The visible front of a desk's file drawer closes an opening 380 mm wide and 273 mm high, and should look like old boards. Positions are from the opening's middle. The front is fixed to the drawer's box, 354 mm wide, whose 15 mm front wall has 8 mm holes at 130 mm left and right, 75 mm up and down, and two more at 51 mm left and right, 24 mm down, for a bar pull with M4 threads at 102 mm centres. Two rubber bumpers, 10 mm in diameter, sit between the front's side margins and the cabinet frame. The next drawer's front begins 26 mm above the opening. Timber moves about 1.5 percent across its grain over a year in the heated room, and the front must be adjustable until it sits true. Forty are built a year.

At 404 x 297 mm the front overlaps the opening by 12 mm all round. That gives the 10 mm bumpers a landing and leaves 14 mm to the front above.

It is oak, 19 mm thick, with the grain along the width. Two boards are edge-glued, which keeps each under 200 mm. A V-groove 2.5 mm deep marks their seam, 33 mm above the middle, and the front edges have a 2.5 mm chamfer.

The height can change by 4.5 mm over a year. Between screw rows 150 mm apart that is 2.3 mm, about 1.1 mm at each row. A 4 mm screw in the box's 8 mm hole has 2 mm either way, which covers the swelling and leaves some room for setting the front true.

The four screw pilots stop 15 mm deep, 4 mm short of the face. The pull's two 4.5 mm holes go right through, in the lower board and clear of the seam.

The model, in CadQuery:

```python
"""Deep front."""

import cadquery as cq

T = 19
BOX_PLY = 15
SCREW_PILOT = 2.8
SCREW_CLEAR = 4.5
SHORT_SCREW_L = 30
SKIRT = 89
OPENING = 380
FLOOR_RAIL = (SKIRT, 127)
DRAWER_RAILS = [(548, 586), (400, 438)]
SEAM_V = 2.5
OVERLAY = 12
DOOR_W = OPENING + 2 * OVERLAY
DEEP_FRONT_H = DRAWER_RAILS[1][0] - FLOOR_RAIL[1] + 2 * OVERLAY  # down to the floor rail, to cover its box
DEEP_SEAM_Z, DEEP_PULL_Z, DEEP_SCREW_Z = 33, -24, (-75, 75)  # from the middle of that front
FRONT_CHAMFER = 2.5
PULL_CENTRES = 102
FRONT_SCREW_X = 130
SIGNS = (-1, 1)


def front_screws(rows):
    return [(s * FRONT_SCREW_X, z) for z in rows for s in SIGNS]


def pull_screws(z):
    return [(s * PULL_CENTRES / 2, z) for s in SIGNS]


def drawer_front(w, height, rows=(0,), pull_z=0):
    return (
        cq.Workplane("XZ")
        .box(w, height, T, centered=(True, True, False))
        .faces("<Y")
        .edges()
        .chamfer(FRONT_CHAMFER)
        .pushPoints(front_screws(rows))
        .circle(SCREW_PILOT / 2)
        .cutBlind(SHORT_SCREW_L - BOX_PLY)
        .pushPoints(pull_screws(pull_z))
        .circle(SCREW_CLEAR / 2)
        .cutThruAll()
    )


front = drawer_front(DOOR_W, DEEP_FRONT_H, DEEP_SCREW_Z, DEEP_PULL_Z)
seam = (
    cq.Workplane("YZ")
    .center(-T, DEEP_SEAM_Z)
    .polygon(4, 2 * SEAM_V)
    .extrude(DOOR_W, both=True)
)

result = front.cut(seam)
```
